A work lamp is to stand on the front rail of a tracked robot, and its beam must be adjustable up and down. The lamp is 66 mm wide, 56 deep and 70 high, and weighs 270 g. It has an M5 thread in each side, 20 mm below its middle and 22 mm behind its front face; the lower front edge is rounded to 8 mm, the lower rear edge to 30. The rail is a 40 mm slotted profile whose top slot takes an M6 nut. Expect knocks, shaking and rain. One lamp a robot, 100 robots a year.

Screws in both sides of the lamp suggest a U that holds it like a fork: loosen two screws, tilt, and tighten again. I bend it from 2 mm mild steel, 22 mm wide, with exactly the lamp's 66 mm between the arms, so the screws clamp without pulling them in.

The pivot's height comes from the tilt. The lamp's lower front corner swings on a radius of 24 mm. With the pivot 32 mm above the rail, 2 mm of base and 3.3 of screw head leave 26.7, so the corner passes over the head. When the beam is tilted up, the rear comes down instead: at 60° its rounded edge reaches 26 mm below the pivot, and still clears the head.

A single M6 screw in the middle of the base holds the bracket to the rail, and also lets the lamp be turned sideways before it is tightened. The arms end 10 mm above the pivot, with 8 mm radii at their corners. The piece is laser-cut, tumbled and powder coated.

CAD program (CadQuery, mm):

```python
"""Lamp bracket."""

import cadquery as cq

CLEAR = {3: 3.4, 4: 4.5, 5: 5.5, 6: 6.6, 8: 9}  # ISO 273 clearance holes
DECK_Z = 260
DECK_T = 3
DECK_TOP = DECK_Z + DECK_T
RAIL = (40, 8.2, 4.5, 12.2, 22, 6.8, 6)
RAIL_TOP = DECK_TOP + RAIL[0]
LAMP = (66, 56, 70)
LAMP_Z = 355
LAMP_PIVOT = 20


def channel(x0, x1, back, tip, t, r):
    """The section of a bent U by its outside sizes."""
    y = back + t + r
    return (
        cq.Workplane("XZ")
        .moveTo(x0, tip)
        .lineTo(x0, y)
        .tangentArcPoint((x0 + t + r, back), relative=False)
        .lineTo(x1 - t - r, back)
        .tangentArcPoint((x1, y), relative=False)
        .lineTo(x1, tip)
        .lineTo(x1 - t, tip)
        .lineTo(x1 - t, y)
        .tangentArcPoint((x1 - t - r, back + t), relative=False)
        .lineTo(x0 + t + r, back + t)
        .tangentArcPoint((x0 + t, y), relative=False)
        .lineTo(x0 + t, tip)
        .close()
    )


high = LAMP_Z - LAMP_PIVOT - RAIL_TOP
bracket = (
    channel(-LAMP[0] / 2 - 2, LAMP[0] / 2 + 2, 0, high + 10, 2, 2)
    .extrude(11, both=True)
    .faces(">Z")
    .edges("|X")
    .fillet(8)
    .cut(cq.Workplane("XY").circle(CLEAR[6] / 2).extrude(10, both=True))
    .cut(cq.Workplane("YZ").center(0, high).circle(CLEAR[5] / 2).extrude(LAMP[0], both=True))
)

result = bracket
```
